We halve the thumb's travel and double its force with a pinion that rolls between two racks, in a pipette's tip release. Design the pinion.

Measured from its centre, the racks' pitch lines lie 3 mm to either side. Both have module 0.6 and a 25° pressure angle; the narrower is 6 mm wide. One is fixed, the other is pushed 10 mm by the thumb with up to 25 N. The pinion moves 5 mm and takes a fork down with it. The fork's two arms are 1.3 mm thick, 6.4 mm apart inside and 9 mm outside, with slots 2.4 mm high, open toward one rack. Nothing may stand out beyond the arms.

It works dry, some thousands of times a year, between 4 and 40 °C. 20,000 pinions a year.

Pitch lines 3 mm from the centre at module 0.6 mean ten teeth. At a 20° pressure angle so few would be badly undercut; at 25° the limit is about 11, so ten keep nearly their full root. I also round the roots by 0.2 mm.

Each rack loads a tooth with 25 N. Over a 6 mm face that is 25 / (6 × 0.6 × 0.22) = 32 MPa, which calls for a reinforced plastic: PA6-GF30, moulded in one piece with its trunnions. A separate steel pin would add a part and a bore through a core of only 2.25 mm root radius.

The fork gets both tooth forces, 50 N, or 25 N on each arm. Trunnions of 2.2 mm diameter have 0.1 mm of play above and below in the slots. The 6 mm teeth leave 0.2 mm on each side. If the pinion were as long as the fork is wide, 9 mm, one trunnion would stand out 0.2 mm beyond its arm when the pinion slides that far over, which is not allowed. At 9 − 2 × 0.2 = 8.6 mm it would end just flush, so I make the length over the trunnions 8.4 mm and keep 0.1 mm for moulding tolerances. Each trunnion still has at least 4.2 − 0.2 − 3.2 = 0.8 mm of its arm to bear on. The force then acts 0.4 + 0.8 / 2 = 0.8 mm from the gear's face, where bending is at most 25 × 0.8 / 1.05 = 19 MPa.

CAD program (CadQuery, mm):

```python
"""Ejector pinion."""

from math import acos, asin, cos, degrees, hypot, pi, radians, sin, tan
import cadquery as cq

GEAR_M = 0.6
GEAR_TEETH = 10
GEAR_ANGLE = 25
GEAR_W = 6
TRUNNION_R = 1.1
FORK_W = 9
TRUNNION_L = FORK_W - 0.6  # over both ends; within the fork even when the pinion slides 0.2 mm to one side
GEAR_R = GEAR_M * GEAR_TEETH / 2


def polar(r, angle):
    return r * cos(radians(angle)), r * sin(radians(angle))


def gear(module, teeth, tip_r, width, backlash=0.16, pressure_angle=20, root_fillet=0.2):
    """An involute gear, centred on its width. Its teeth keep their width from the base circle down to the filleted root."""
    pitch_r, pressure = module * teeth / 2, radians(pressure_angle)
    base_r, root_r = pitch_r * cos(pressure), pitch_r - 1.25 * module
    half = lambda r: degrees((pi / 2 - backlash) / teeth + tan(pressure) - pressure - tan(acos(base_r / r)) + acos(base_r / r))
    foot = degrees(asin(polar(base_r, half(base_r))[1] / root_r))

    outline = cq.Workplane("XY").moveTo(*polar(root_r, -foot))
    for i in range(teeth):
        angle = 360 * i / teeth
        low, high = [[polar(r, angle + side * half(r)) for r in (base_r, pitch_r, tip_r)] for side in (-1, 1)]
        outline = (
            outline.lineTo(*low[0])
            .threePointArc(low[1], low[2])
            .lineTo(*high[2])
            .threePointArc(high[1], high[0])
            .lineTo(*polar(root_r, angle + foot))
            .threePointArc(polar(root_r, angle + 180 / teeth), polar(root_r, angle + 360 / teeth - foot))
        )
    return (
        outline.close()
        .extrude(width / 2, both=True)
        .edges("|Z")
        .filter(lambda e: hypot(e.Center().x, e.Center().y) < (root_r + base_r) / 2)
        .fillet(root_fillet)
    )


pinion = gear(GEAR_M, GEAR_TEETH, GEAR_R + GEAR_M, GEAR_W, backlash=0.1, pressure_angle=GEAR_ANGLE, root_fillet=0.2)
trunnions = cq.Workplane("XY").circle(TRUNNION_R).extrude(TRUNNION_L / 2, both=True)

result = pinion.union(trunnions)
```
